Each rear post of a book bay needs a foot that carries the overhanging load to the floor. We build 4,000 a year.

Measure y rearward from the post's front face. The post is 40 wide, stands on the foot from y = 0 to 60, and needs room for a joint all round. Its loaded shelves weigh 1,565 N, centred at y = -113. The frame adds 90 N at y = -10. The loaded bay must stand without help from the wall.

The foot rests on two bought M10 levellers with 40 mm pads, rated at 1,470 N each. At their lowest setting, the studs reach 53 mm above the foot's underside. The open ends take stock plugs for 60 x 40 tube, with heads 5 mm thick.

With its plugs, the foot must stay between y = -275 and y = 75. The rooms are dry.

The plugs call for 60 x 40 tube. I use S355 with a 2 mm wall, set 60 high, which leaves the leveller studs 58 mm from the underside to the top wall.

The levellers sit 250 mm apart, at y = -212.5 and 37.5, so both loads fall between them. The front one carries 1,565 x 150.5 / 250 + 90 x 47.5 / 250 = 960 N. At the post's front face that bends the foot by 960 N x 212.5 mm = 204 N m. On 6,000 mm³ this is 34 MPa.

The tube is sawn to 303 mm and ends at y = 64, which leaves a 4 mm land for the weld behind the post. Two 13.2 mm holes are drilled in a jig through the lower wall only. They take M10 rivet nuts, because 2 mm of wall would hold little more than one turn of thread.

The model, in FreeCAD:

```python
"""Foot. The origin is the tube's centre, at y = -87.5 from the post's front face and 30 mm above the underside; z is up."""

import FreeCAD as App
import Part
from FreeCAD import Vector

DEPTH = 313
TUBE_W, TUBE_D, TUBE_R = 40, 60, 5  # section of uprights and feet
WALL = 2
PLUG_HEAD = 5
FOOT_L = DEPTH - 2 * PLUG_HEAD
LEVELLER_SPAN = 250
LEVELLER_HOLE = 13.2


def rounded_bar(width, depth, radius):
    bar = Part.makeBox(width, FOOT_L, depth, Vector(-width / 2, -FOOT_L / 2, -depth / 2))
    long_edges = [e for e in bar.Edges if abs(e.tangentAt(e.FirstParameter).y) > 0.99]
    return bar.makeFillet(radius, long_edges)


bore = rounded_bar(TUBE_W - 2 * WALL, TUBE_D - 2 * WALL, TUBE_R - WALL)

leveller_holes = [
    Part.makeCylinder(LEVELLER_HOLE / 2, TUBE_D, Vector(0, y, -TUBE_D))
    for y in (-LEVELLER_SPAN / 2, LEVELLER_SPAN / 2)
]

foot = rounded_bar(TUBE_W, TUBE_D, TUBE_R).cut(bore)
for hole in leveller_holes:
    foot = foot.cut(hole)

result = foot
Part.show(result)
```
